Please design the bracket that joins a monitor pole to a desk edge. Measure from the pole's axis at the bracket's top face.

- **Pole base:** a round foot, 84 mm across, stands centred on the top. Its 6 mm peg, 4 mm long, points down 28 mm in front of the axis. An M8 countersunk screw comes up on the axis and pulls with about 12 kN.
- **Desk:** lies under the top, with a 2 mm rubber pad between. The screw's head must not touch it.
- **Jaw:** a 50 mm wide steel leg lies against the bracket's inner face, 59 mm behind the axis, from 23 to 101 mm down. It has M8 threads 48 and 81 mm down, for countersunk screws from behind.
- **Load:** the clamp spindle, 11 mm behind the axis, forces jaw and top apart with 4.2 kN.
- **Room:** a wall may stand 72 mm behind the axis.

Dry rooms; 20,000 a year.

The clamp force decides this part. It acts about 52 mm from the middle of the back leg, so the leg carries 4.2 kN x 52 mm = 218 N m.

I use 7.94 mm S355 plate, 84 mm wide. The full section sees about 250 MPa. With a countersink counted as a 17.9 mm hole right through, and the direct pull added, it sees 323, still under the yield of 355. Cast aluminium of this thickness would yield.

The plate is blanked, then bent in one press stroke that also forms two darts to stiffen the bend. The outside radius is 16 mm, about one thickness inside. The bend starts 51 mm behind the axis, so the round foot, which ends at 42, sits on flat plate. The nose is a half circle of the foot's own radius.

Three 9 mm holes are countersunk to sink the M8 heads, and a 6.4 mm hole takes the peg. The back leg is 107 mm high and ends 67 mm behind the axis, 5 mm short of the wall. Powder coat protects it.

The part in CadQuery (millimetres):

```python
"""Clamp bracket."""

import cadquery as cq

clamp_w = 84
clamp_h = 107
clamp_back = 67
clamp_t = 7.94
clamp_foot_r, corner_r, dart_y, dart_r, dart_depth = 8, 16, 27, 4, 2.5
jaw_screws = (-48, -81)  # from the bracket's top
base_peg_x = -28
base_peg_hole = 6.4
screw_hole = 9
screw_head = 17.92


def clamp_form(inset, margin):
    """All that lies inside the bracket's outer face drawn in by inset, to margin beyond its outline."""
    form = (
        cq.Workplane("XY", origin=(-clamp_w / 2 - margin, 0, -clamp_h - margin))
        .box(
            clamp_back + clamp_w / 2 + margin - inset,
            clamp_w + 2 * margin,
            clamp_h + margin - inset,
            centered=(False, True, False),
        )
        .edges(">X and >Z")
        .fillet(corner_r - inset)
    )
    dart_at = cq.Plane(origin=(clamp_back - corner_r, 0, -corner_r), xDir=(1, 0, 1), normal=(-1, 0, 1))
    darts = (  # two darts stiffen the bend
        cq.Workplane(dart_at)
        .center(corner_r - dart_depth + dart_r, 0)
        .pushPoints([(0, -dart_y), (0, dart_y)])
        .cylinder(3 * corner_r, dart_r + inset)
    )
    form = form.cut(darts)
    if not inset:
        form = form.edges("%BSPLINE").fillet(2)
    return form


part = (
    cq.Workplane("XY")
    .moveTo(0, clamp_w / 2)
    .lineTo(clamp_back, clamp_w / 2)
    .lineTo(clamp_back, -clamp_w / 2)
    .lineTo(0, -clamp_w / 2)
    .threePointArc((-clamp_w / 2, 0), (0, clamp_w / 2))
    .close()
    .extrude(-clamp_h)
    .edges("|X and <Z")
    .fillet(clamp_foot_r)
    .intersect(clamp_form(0, 5))
    .cut(clamp_form(clamp_t, 5))
)

# the pole's screw, then the jaw's
part = (
    part.copyWorkplane(cq.Workplane("YX", origin=(0, 0, -clamp_t)))
    .pushPoints([(0, 0)])
    .cskHole(screw_hole, screw_head, 90, clamp_t + 1)
    .copyWorkplane(cq.Workplane("YZ", origin=(clamp_back, 0, 0)))
    .pushPoints([(0, z) for z in jaw_screws])
    .cskHole(screw_hole, screw_head, 90, clamp_t + 1)
)

result = (
    part.copyWorkplane(cq.Workplane("XY"))
    .pushPoints([(base_peg_x, 0)])
    .hole(base_peg_hole)
)
```
